A slim A4 binder needs its flexible cover: front, spine and back. Measure from the middle of the spine's inner face.

- A ring mechanism, 278 mm long and 14.4 mm wide, stands on the spine. Two hollow rivets hold it, with 4 mm shanks and 7.5 mm heads, on the long centre line 134 mm to each side.
- Its rings reach 9.5 mm to each side and 19 mm up. Shut, front and back stand parallel just outside them.
- Paper and dividers, 297 mm tall, reach 233 mm from the spine and can shift 2 mm either way along it. The cover goes at least 5 mm past them.
- Shut, the binder is at most 350 mm tall, 270 mm deep and 23 mm thick. The cover weighs 85 g at most.
- The rivets carry 5 N of paper.
- It lasts 5,000 openings at 5 to 40 °C. Contents show through a tint. No PVC.
- 500,000 a year.

The cover must fold thousands of times, show its contents and stay under 85 g. One sheet of tinted polypropylene does all three: 510 × 318 × 0.5 mm weighs 73 g. A steel-rule die cuts the outline and both rivet holes in one stroke; the sheet is then creased.

Each crease leaves a web 0.2 mm thick and 1 mm wide, 16 times softer than the sheet, so the fold stays there. The grooves lie on the inner face. A folded panel's inner face then stands 0.4 mm inside its crease line, so creases 20 mm apart clear the 19 mm rings by 0.1 mm a side.

Panels of 245 mm reach about 12 mm past the dividers. The height of 318 mm leaves 8.5 mm at each end with the paper shifted. The holes are 4.15 mm, an easy fit on the rivets, and the outer corners are rounded to 5 mm.

The model, in CadQuery:

```python
"""Cover. One flat sheet: two thin creases part the spine from the panels.

The origin is the middle of the spine's outer face; the inner face is on top, at Z = SHEET.
"""

import cadquery as cq

SHEET = 0.5
HEIGHT, SPINE, PANEL, CORNER_R = 318, 20, 245, 5
CREASE_T, CREASE_LAND, CREASE_R = 0.2, 1, 1  # a crease is a living hinge: its web, the web's flat and the radius beside it
RIVET_Y = 134
RIVET_D = 4
RIVET_HOLE = RIVET_D + 0.15

cover = (
    cq.Workplane("XY")
    .box(SPINE + 2 * PANEL, HEIGHT, SHEET, centered=(True, True, False))
    .edges("|Z")
    .fillet(CORNER_R)
    .faces(">Z")
    .workplane()
    .pushPoints([(0, -RIVET_Y), (0, RIVET_Y)])
    .hole(RIVET_HOLE)
)

creases = (
    cq.Workplane("XZ")
    .pushPoints([(-SPINE / 2, CREASE_T + CREASE_R), (SPINE / 2, CREASE_T + CREASE_R)])
    .slot2D(CREASE_LAND + 2 * CREASE_R, 2 * CREASE_R)
    .extrude(HEIGHT, both=True)
)

result = cover.cut(creases)
```
